- Holds an ultrasonic range finder and a camera's pan servo at the front of a small robot car.
- Datum: where the vertical pan axis meets the deck; x left, y to the rear, z up, in mm.
- Deck fixings: M3 screws from below at (±20.5, −11.3); M3-threaded columns at (±23.5, 22.7), tops at z = 28.
- Range finder, facing −y: board 54.6 × 20, two 16 mm cans at x = ±12.8, z = 15.5, M2 holes at x = ±24.8.
- Servo, output up: collar 11.6 across on the axis and a 5.6 cover at x = −6.6, both up to z = 31.3; M2 ear holes at x = −19.2 and 8.6, ear tops at z = 23.
- The camera's bracket turns at z = 32.5 and above.
- Servo stall torque 0.15 N m. Leads leave to the rear.
- Deck ends at y = −29.8; boards begin at y = 42.
- Indoors; 4,000 a year.

One sheet can form the servo's roof and the range finder's front, so the box is folded from 1.5 mm 5052 aluminium, laser-cut and powder coated. It has no back or floor: the leads leave there, and the servo goes in from below.

The roof lies on the two columns, with its top at z = 29.5. Its holes for their screws come within 1.1 mm of the side bends, which would pull them out of round, so these two are drilled after folding. The collar rises through a 12.2 mm hole and the gear cover through a 6.2 mm one, 0.3 mm clear all round. At stall the servo's screws, 27.8 mm apart, carry 0.15 / 0.0278 = 5.4 N each, which is little for the sheet.

The front has 17 mm holes for the cans. Inside, the box is 55.6 mm wide, so the board has 0.5 mm at each end.

Each side folds a tab inward onto the deck. It takes a pressed-in nut, so the front screws can be driven from below. The tab's neck is narrowed to 5.5 mm, with reliefs beside its bend.

CAD program (FreeCAD, mm):

```python
"""Sensor box. The origin lies 59.7 behind the pan axis and 44.5 below the deck's top; the axes run as in the brief."""

import FreeCAD as App
import Part
from FreeCAD import Vector

SIDES = (1, -1)
SHEET = 1.5
BEND_R = 1.5
SETBACK = SHEET + BEND_R
RELIEF = 1.5  # across the round relief where two bends meet
CLEAR_M3 = 3.4
CLEAR_M2 = 2.4
CLINCH_HOLE = 4.2
DECK = 44.5
BOX_HALF, BOX_FRONT, BOX_BACK, BOX_TOP = 29.3, -82.8, -33, 74
BOX_TAB_Y, BOX_TAB_NECK = -71, 5.5
BOX_TAB_X, BOX_TAB_WIDTH, BOX_TAB_END = 20.5, 10, 15.5
BOX_POST = (23.5, -37)  # far enough in from the bend that its screw bears flat
EYE_X = 12.8
EYE_Z = 60
EYE_HOLE = 17
EYE_SCREW_X = 24.8
PAN_Y = -59.7
SERVO_MID = -5.3
SERVO_HOLE_PITCH = 27.8
SERVO_SCREWS = [SERVO_MID - s * SERVO_HOLE_PITCH / 2 for s in SIDES]
COLLAR_D = 11.6
GEAR_COVER_X = -6.6
GEAR_COVER_D = 5.6

UP, DOWN = Vector(0, 0, 1), Vector(0, 0, -1)
RIGHT, FORWARD = Vector(1, 0, 0), Vector(0, -1, 0)


def bend_section(centre, a, b):
    """The quarter ring of a bend."""
    middle = (a + b).normalize()
    outer = [centre + d * SETBACK for d in (a, middle, b)]
    inner = [centre + d * BEND_R for d in (b, middle, a)]
    return Part.Face(Part.Wire([
        Part.Arc(*outer).toShape(),
        Part.LineSegment(outer[2], inner[0]).toShape(),
        Part.Arc(*inner).toShape(),
        Part.LineSegment(inner[2], outer[0]).toShape(),
    ]))


BOX_POSTS = [(s * BOX_POST[0], BOX_POST[1]) for s in SIDES]
BOX_TABS = [(s * BOX_TAB_X, BOX_TAB_Y) for s in SIDES]
BOX_LENGTH, BOX_HEIGHT = BOX_BACK - BOX_FRONT, BOX_TOP - DECK


def box_roof():
    half, front, z = BOX_HALF - SETBACK, BOX_FRONT + SETBACK, BOX_TOP - SHEET
    roof = Part.makeBox(2 * half, BOX_LENGTH - SETBACK, SHEET, Vector(-half, front, z))
    holes = [(s * half, front, RELIEF / 2) for s in SIDES]
    holes.append((0, PAN_Y, COLLAR_D / 2 + 0.3))
    holes.append((GEAR_COVER_X, PAN_Y, GEAR_COVER_D / 2 + 0.3))
    holes += [(x, PAN_Y, CLEAR_M2 / 2) for x in SERVO_SCREWS]
    holes += [(x, y, CLEAR_M3 / 2) for x, y in BOX_POSTS]
    for x, y, r in holes:
        roof = roof.cut(Part.makeCylinder(r, SHEET + 2, Vector(x, y, z - 1)))
    return roof


def box_front():
    front = Part.makeBox(2 * BOX_HALF, SHEET, BOX_HEIGHT - SETBACK, Vector(-BOX_HALF, BOX_FRONT, DECK))
    for x, d in ((EYE_X, EYE_HOLE), (EYE_SCREW_X, CLEAR_M2)):
        for s in SIDES:
            front = front.cut(Part.makeCylinder(d / 2, SHEET + 2, Vector(s * x, BOX_FRONT - 1, EYE_Z), Vector(0, 1, 0)))
    return front


def box_side():
    covered = SHEET + 0.2  # the front panel covers the side's end
    wall = Part.makeBox(SHEET, BOX_LENGTH - covered, BOX_HEIGHT - SETBACK,
                        Vector(BOX_HALF - SHEET, BOX_FRONT + covered, DECK))
    notch = BOX_TAB_NECK + 2 * RELIEF
    return wall.cut(Part.makeBox(SHEET + 2, notch, 2 * SETBACK,
                                 Vector(BOX_HALF - SHEET - 1, BOX_TAB_Y - notch / 2, DECK - SETBACK)))


def box_tab():
    neck = Part.makeBox(SETBACK, BOX_TAB_NECK, SHEET,
                        Vector(BOX_HALF - 2 * SETBACK, BOX_TAB_Y - BOX_TAB_NECK / 2, DECK))
    tab = Part.makeBox(BOX_HALF - BOX_TAB_END - SETBACK - RELIEF, BOX_TAB_WIDTH, SHEET,
                       Vector(BOX_TAB_END, BOX_TAB_Y - BOX_TAB_WIDTH / 2, DECK))
    tab = tab.makeFillet(1.5, [e for e in tab.Edges if e.BoundBox.ZLength > SHEET / 2])
    return tab.fuse(neck)


def box_walls():
    """The front, the two sides, and the tab that each side folds inward."""
    corner = SETBACK + RELIEF / 2
    inset, bend_z = BOX_HALF - SETBACK, BOX_TOP - SETBACK
    front_bend = bend_section(Vector(corner - BOX_HALF, BOX_FRONT + SETBACK, bend_z), UP, FORWARD)
    side_bend = bend_section(Vector(inset, BOX_FRONT + corner, bend_z), UP, RIGHT)
    tab_bend = bend_section(Vector(inset, BOX_TAB_Y - BOX_TAB_NECK / 2, DECK + SETBACK), DOWN, RIGHT)
    front = [box_front(), front_bend.extrude(Vector(2 * (BOX_HALF - corner), 0, 0))]
    side = [
        box_side(),
        side_bend.extrude(Vector(0, BOX_LENGTH - corner, 0)),
        box_tab(),
        tab_bend.extrude(Vector(0, BOX_TAB_NECK, 0)),
    ]
    return front + side + [s.mirror(Vector(0, 0, 0), RIGHT) for s in side]


box = box_roof().multiFuse(box_walls()).removeSplitter()
for x, y in BOX_TABS:
    box = box.cut(Part.makeCylinder(CLINCH_HOLE / 2, SHEET + 2, Vector(x, y, DECK - 1)))

result = box
Part.show(result)
```
